- **Role:** ties the end of a leg to the foot of an airplane that hangs on walls by small hooks.
- **Axes:** X along the leg toward the hooks, Y away from the wall, both from the middle of this piece's rear end. Sizes in mm.
- **Leg:** a carbon rod of 2 mm diameter on the X axis, cut to suit.
- **Foot:** two thin side plates, 6 apart inside. Their tongues cover this piece's sides from X 2 onward, about 8 high.
- **Moving toes:** they lie between the same plates and swing back as far as X 21.4.
- **Loads on a foot:** 8.5 N of pull along the leg; separately, 2 N of push that bends the joint by about 90 N mm at the rod's entry.
- **Mass:** it sits at the end of a springy leg, so every gram counts.
- **Annual number:** 10.

A light block has to hold a thin rod and give two flat sides for glue. Spruce does both, and weighs about half a gram at 21 x 10 x 6 mm. It is laser-cut with the grain along the leg, then drilled from the rear.

The 6 mm width fills the space between the plates. The length of 21 mm stops 0.4 mm short of the toes' swing and gives the plates about 19 mm of overlap.

The rod sits 14 mm deep in a 2.05 mm hole. Pull shears the glue by 8.5 / (π × 2 × 14) = 0.1 MPa. Bending presses the hole's wall with 6 × 90 / (2 × 14²) = 1.4 MPa, which spruce takes across the grain. About 2 mm of wood remains on each side of the hole and 4 mm above and below, where the bending load acts. The rear corners are rounded by 2.5 mm.

The model, in FreeCAD:

```python
"""Foot adapter. Z counts from one side face, so that the leg's axis lies at Z 3."""

import FreeCAD as App
import Part
from FreeCAD import Vector

leg_d = 2
rod_in_foot = 14
glue_play = 0.05
adapter_l, adapter_h, adapter_w, adapter_r = 21, 10, 6, 2.5
X = Vector(1, 0, 0)
Z = Vector(0, 0, 1)


def bore(mouth, way, depth, d):
    hole = Part.makeCylinder(d / 2, depth + 3, mouth - way * 3, way)
    tip = Part.makeCone(d / 2, 0, 0.3 * d, mouth + way * depth, way)   # the drill's point
    return hole.fuse(tip)


adapter = Part.makeBox(adapter_l, adapter_h, adapter_w, Vector(0, -adapter_h / 2, 0))
corners = [e for e in adapter.Edges
           if abs(e.CenterOfMass.x) < 1e-6 and abs(e.CenterOfMass.z - adapter_w / 2) < 1e-6]
adapter = adapter.makeFillet(adapter_r, corners)
adapter = adapter.cut(bore(Z * (adapter_w / 2), X, rod_in_foot, leg_d + glue_play))

result = adapter
Part.show(result)
```
